- Presses on a thin tube to lock a sliding handle, without marking or denting it.
- Tube: ground stainless steel, 11.0 mm outside, 0.5 wall. Datum: its axis.
- An M3 thumbscrew with a 2 mm flat tip pushes radially inward with 300 N. The tip meets this part 8 from the axis.
- The part sits in the handle's front ring, in a space 4.5 long in the tube's direction. An open plastic bush, 11.1 bore and 14.6 outside, surrounds the rest of the tube; its gap can be cut to suit.
- Room across: 6.5 either side of the screw's line.
- When the handle is taken off the tube, the part must not fall into the bore.
- Air, 200 °C bake, no lubricant.
- One in each product, 300 a year.

A screw tip of 2 mm would put 300/3.14 = 96 MPa on a 0.5 mm wall. The shoe spreads that force. Its hollow has the tube's own radius, 5.5 mm, and covers a quarter of the girth. On 7.8 x 4.4 mm the pressure falls to about 9 MPa.

Brass is softer than the ground steel, so it spares the running surface.

The outline is a keystone: 10 mm wide at the top, 8 mm from the axis, and narrowing inward by 15° a side. In a bush gap cut to match, it can't drop through when the tube is gone. The top corners are rounded by 1.5 mm, so a cutter can make the pocket that takes them. Under the screw the shoe is 2.5 mm thick.

Outline and hollow run straight through the 4.4 mm length. Both are milled on the faced end of a brass stub, and the shoe is then parted off.

The part in build123d (millimetres):

```python
"""Lock shoe."""

from build123d import *

TUBE_D = 11
RING_T = 6
RING_RECESS = 0.5
RING_LIP = 1
RING_WEB = RING_T - RING_RECESS
BUSH_PLAY = 0.1
BUSH_L = RING_WEB - RING_LIP - BUSH_PLAY
SHOE_W = 10
SHOE_TOP = 8
SHOE_TAPER = 15
SHOE_ROUND = 1.5


def shoe_outline(play=0):
    """A keystone: the shoe can't drop through the lock bush when the sleeve is off the tube."""
    with BuildSketch() as outline:
        with Locations((SHOE_TOP / 2, 0)):
            Trapezoid(SHOE_W, SHOE_TOP, 90 - SHOE_TAPER, rotation=90)
        fillet(outline.vertices().group_by(Axis.X)[-1], SHOE_ROUND)
        if play:
            offset(amount=play)
    return outline.sketch


with BuildPart() as shoe:
    extrude(shoe_outline(), BUSH_L)
    Hole(TUBE_D / 2)

result = shoe.part
```
